Two 6.2 mm cables, stacked one above the other, cross a robot's tilting axis in a loop that rolls as the axis turns 260°. They start from a fixed channel around the axis, turn back, and wind on to a drum. This part is the channel. Heights are from the wrist's milled rim, radii from the axis. The drum has a radius of 48 mm up to 32.8 mm high, with a flange of radius 54.8 from 2.8 to 6.8 mm. Cables wound on it need room out to 55.8. Four M4 threads lie in the rim 50 and 132 mm behind the axis, 61.5 mm to each side. A cover leaves 67 mm to each side up to 26.8 mm high, then closes in. The cables must be tied at both ends of the channel. 400 a year.

The channel is a horseshoe around the drum, with legs 160 mm long. It has thin walls, tie slots and sunk screw seats, and 400 a year wouldn't repay a mould for that, so it is printed in PA12. Nylon is also kind to cable jackets, which are greased where they roll.

The slot runs from 57.2 to 64.2 mm, so each cable has 0.8 mm of play. The inner wall is only 1.4 mm thick, because the drum's cables need the room inside it. It is left out along one leg, where the cables leave the slot and turn back. The outer wall is 2 mm thick and stops at 24.8 mm, below the height where the cover closes in. Screw heads sink under the floor at 6.8 mm, so the loop rolls over them. Pairs of slots in the outer wall take the cable ties. Between the slots a tie's strap runs outside the wall, where the cover leaves only 0.8 mm, and even a small strap is about 1.1 mm thick, so on a plain wall the cover would press on the ties. The wall's outside therefore has a groove 6 mm wide and 1 mm deep from slot to slot of each pair. The strap lies in it about 0.7 mm clear of the cover, and 1 mm of wall is left behind it.

The model, in CadQuery:

```python
"""Loop guide. A horseshoe on the wrist's milled rim, which lies at y = 117.2 here. The tilting axis is y, up from the rim, and the legs run toward -x. The cables are laid into its slot, tied at both its ends, and greased where they roll."""

import cadquery as cq

GASKET_SEATED = 0.8
CLEARANCE = {3: 3.4, 4: 4.5, 5: 5.5, 6: 6.6, 8: 9, 10: 11, 12: 13.5, 16: 17.5, 20: 22, 24: 26}


def grid(us, vs, spot=(0, 0)):
    return [(spot[0] + u, spot[1] + v) for u in us for v in vs]


CABLE_RIM = 118
DRUM = 96
DRUM_TOP = 150
LOOP_FLOOR = 124
LOOP_WALL = 2
LOOP_END = -160
LOOP_ROOM, LOOP_SLOT = 55.8, (57.2, 64.2)  # radii
TIE_SLOTS = (LOOP_FLOOR, LOOP_FLOOR + 14)
GUIDE_TIES = {"slot": (-151, 1), "loop": (-16, -1)}
LOOP_GUIDE_BOLTS = {
    "size": 4,
    "head": LOOP_FLOOR - 4.3,
    "face": CABLE_RIM - GASKET_SEATED,
    "spots": grid((-50, -132), (-61.5, 61.5)),
}


def level_plane(y):
    return cq.Workplane("XZ", origin=(0, y, 0))


def block(x0, x1, y0, y1, z0, z1):
    return (
        cq.Workplane("XY")
        .box(abs(x1 - x0), abs(y1 - y0), abs(z1 - z0))
        .translate(((x0 + x1) / 2, (y0 + y1) / 2, (z0 + z1) / 2))
    )


(inner, outer), top = LOOP_SLOT, TIE_SLOTS[1] + 4
face, head = LOOP_GUIDE_BOLTS["face"], LOOP_GUIDE_BOLTS["head"]


def track(radius, start, end):
    return (
        level_plane(start)
        .center(LOOP_END / 2, 0)
        .slot2D(abs(LOOP_END) + 2 * radius, 2 * radius)
        .extrude(start - end)
    )


guide = track(inner, LOOP_FLOOR, DRUM_TOP).cut(track(LOOP_ROOM, LOOP_FLOOR, DRUM_TOP))
for x, side in ((0, -1), (LOOP_END + 28, 1)):
    guide = guide.cut(block(LOOP_END, x, LOOP_FLOOR, DRUM_TOP, 0, side * outer))

tray = (
    track(outer + LOOP_WALL, face, top)
    .cut(track(outer, LOOP_FLOOR, top))
    .cut(track(DRUM / 2 - 2, face, LOOP_FLOOR))
    .cut(level_plane(face).circle(LOOP_ROOM).extrude(face - LOOP_FLOOR))
)
guide = guide.union(tray)
guide = guide.cut(block(LOOP_END - DRUM, LOOP_END, face, DRUM_TOP, -DRUM, DRUM))

for x, z in LOOP_GUIDE_BOLTS["spots"]:
    hole = level_plane(face).center(x, z).circle(CLEARANCE[LOOP_GUIDE_BOLTS["size"]] / 2).extrude(face - LOOP_FLOOR)
    seat = level_plane(head).center(x, 1.5 * z).slot2D(abs(z) + 8, 8, 90).extrude(head - top)
    guide = guide.cut(hole).cut(seat)

for level in TIE_SLOTS:
    for x, side in GUIDE_TIES.values():
        guide = guide.cut(block(x - 3, x + 3, level, level + 2, side * outer, side * (outer + LOOP_WALL)))
for x, side in GUIDE_TIES.values():  # grooves from slot to slot keep the ties' straps clear of the cover
    guide = guide.cut(
        block(x - 3, x + 3, TIE_SLOTS[0] + 1, TIE_SLOTS[1] + 1, side * (outer + LOOP_WALL / 2), side * (outer + LOOP_WALL))
    )

result = guide
```
